- Pivot for a sprung detent lever in a transfer switch. The lever swings 13° at every switching step.
- Datum: front face of a steel cheek, 2 mm thick, with a 4 mm hole for this part. Nothing supports the front end. Behind the cheek, 2 mm are free up to the housing's floor.
- The lever consists of two plates, each 1.5 mm thick with a 4 mm hole. They lie 2 to 3.5 mm and 8.9 to 10.4 mm before the cheek, and must stay there within about 0.1 mm.
- A standard retaining clip for a 3.2 mm groove, 0.6 mm thick, may be used; levers are fitted from the front.
- Load on the pivot, shared by both plates: 50 N across the lever and up to 35 N along it.
- From 11.4 mm before the cheek, a pawl passes 3.1 mm from the pivot's axis.
- Greased once, enclosed; 40,000 a year.

The stud stands on one foot and carries sqrt(50² + 35²) = 61 N, centred 6.2 mm before the cheek. At the 4 mm spigot that makes 61 x 6.2 / 6.3 = 60 MPa, so C10C needs no hardening, and no second support is called for.

Riveting the spigot behind the cheek fixes it without a nut. A collar of 7 mm diameter sits against the front of the cheek and steadies the stud. It is 1.9 mm high, so it also sets the rear lever plate at its place with 0.1 mm of play.

The axle is 3.9 mm in diameter, a running fit in the 4 mm holes. A groove begins at 10.5 mm, 0.1 mm before the front plate, and takes the clip. The end stands 1.2 mm beyond the groove to back it up; at 3.9 mm diameter it stays clear of the pawl.

Cold heading upsets the collar from wire, and the groove is rolled, which suits 40,000 a year. Zinc plating follows.

The part in CadQuery (millimetres):

```python
"""Lever stud."""

import cadquery as cq

GAP = 0.1
REAR_Z = 8
CHEEK_T = 2
REAR_TOP = REAR_Z + CHEEK_T
LEVER_T = 1.5
LEVER_Z = (12, 18.9)
STUD_D = 4
AXLE_D = STUD_D - GAP
COLLAR_D = 7
CLIP_GROOVE_D = 3.2
CLIP_GROOVE_W = 0.65
LEVER_AXLE = (LEVER_Z[0] - GAP - REAR_TOP, LEVER_Z[1] + LEVER_T + GAP - REAR_TOP)  # before the cheek's front face: end of the collar, start of the clip's groove


def riveted_end(d, shoulder, plate, riveted):
    """Profile of a spigot through a plate that lies behind the shoulder: with its spun head, or with the stock for it."""
    r, face, high = d / 2, shoulder - plate, d / 4
    head = ((r, face), (1.4 * r, face), (1.2 * r, face - high), (0, face - high)) if riveted else ((r, face - 1.7 * high), (0, face - 1.7 * high))
    return (r, shoulder), *head


def stud_profile(axle, riveted):
    (collar, groove), r = axle, AXLE_D / 2
    top = groove + CLIP_GROOVE_W + 1.2
    return (0, top), (r - 0.3, top), (r, top - 0.3), (r, collar), (COLLAR_D / 2, collar), (COLLAR_D / 2, 0), *riveted_end(STUD_D, 0, CHEEK_T, riveted)


axle = LEVER_AXLE
riveted = True

clip_groove = (
    cq.Workplane("XY")
    .workplane(offset=axle[1])
    .circle(COLLAR_D / 2)
    .circle(CLIP_GROOVE_D / 2)
    .extrude(CLIP_GROOVE_W)
)

stud = (
    cq.Workplane("XZ")
    .polyline(stud_profile(axle, riveted))
    .close()
    .revolve(360, (0, 0, 0), (0, 1, 0))
    .cut(clip_groove)
)

result = stud
```
